Each folding arm of a drone is locked by a hand lever that turns on top of a 2 mm hub plate. The plate is too thin to hold the lever's fittings, so this part backs it from below.

Datum: lever pivot, on the plate's underside; x outward, y across.
- Pivot: shoulder screw, 4 mm shoulder reaching 2 mm below the datum face, then 4 mm of M3 thread.
- Stop pin: 3 mm hardened dowel at (5.6, 3.9), a press fit.
- Spring plunger: M5 x 12 at (-6.6, -4.6).
- A screw from above at (-13, 0) holds the part to the plate; M2.5.
- The shut lever pulls outward with 100 N, just above the plate.
- Neighbours leave x from -24 to 15 and y from -13 to 13.
- 12,000 a year.

Four fittings at fixed places need depth that the plate lacks, and little else. A plain piece of flat bar gives it: 18 mm wide, 6 mm thick, sawn 26.5 mm long. A casting would save a few grams and still need every hole machined.

The thickness follows from the pivot. Its shoulder sinks 2 mm into a 4 mm counterbore, so the lever's pull bears on the shoulder and not on the thread. The 4 mm of M3 thread fill the rest.

The dowel hole is reamed to 2.98 mm for the press fit. The M5 hole goes right through, so the plunger can be set for height. At 18 mm width, 1.9 mm of metal remains beside it. All holes are made in one jig, since the lever's stop and click depend on their distances from the pivot. 6061-T6 holds these threads well.

The part in CadQuery (millimetres):

```python
"""Lock block."""

import math
import cadquery as cq

LOCK_TURN = 70
LOCK_PIN = 6.8
LOCK_SCREW = 13
BLOCK = (-16.5, 10, 18, 6)  # lock block: from, to, wide, thick
DETENT_R = 8


def turned_by(angle, x, y=0):
    c, s = math.cos(math.radians(angle)), math.sin(math.radians(angle))
    return x * c - y * s, x * s + y * c


LOCK_PIN_AT, DETENT_AT = turned_by(LOCK_TURN / 2, LOCK_PIN), turned_by(180 + LOCK_TURN / 2, DETENT_R)

# the pivot's shoulder stands in the block
shoulder = (
    cq.Workplane("XZ")
    .polyline([(0, 0), (2, 0), (2, -2), (0, -2 - 0.6 * 2)])
    .close()
    .revolve(360, (0, 0), (0, 1))
)

result = (
    cq.Workplane("XY", origin=(BLOCK[0], 0, -BLOCK[3]))
    .box(BLOCK[1] - BLOCK[0], BLOCK[2], BLOCK[3], centered=(False, True, False))
    .faces(">Z")
    .workplane(origin=(0, 0, 0))
    .pushPoints([(0, 0)])
    .hole(3)
    .pushPoints([(-LOCK_SCREW, 0)])
    .hole(2.5)
    .pushPoints([LOCK_PIN_AT])
    .hole(2.98)
    .pushPoints([DETENT_AT])
    .hole(5)
    .cut(shoulder)
)
```
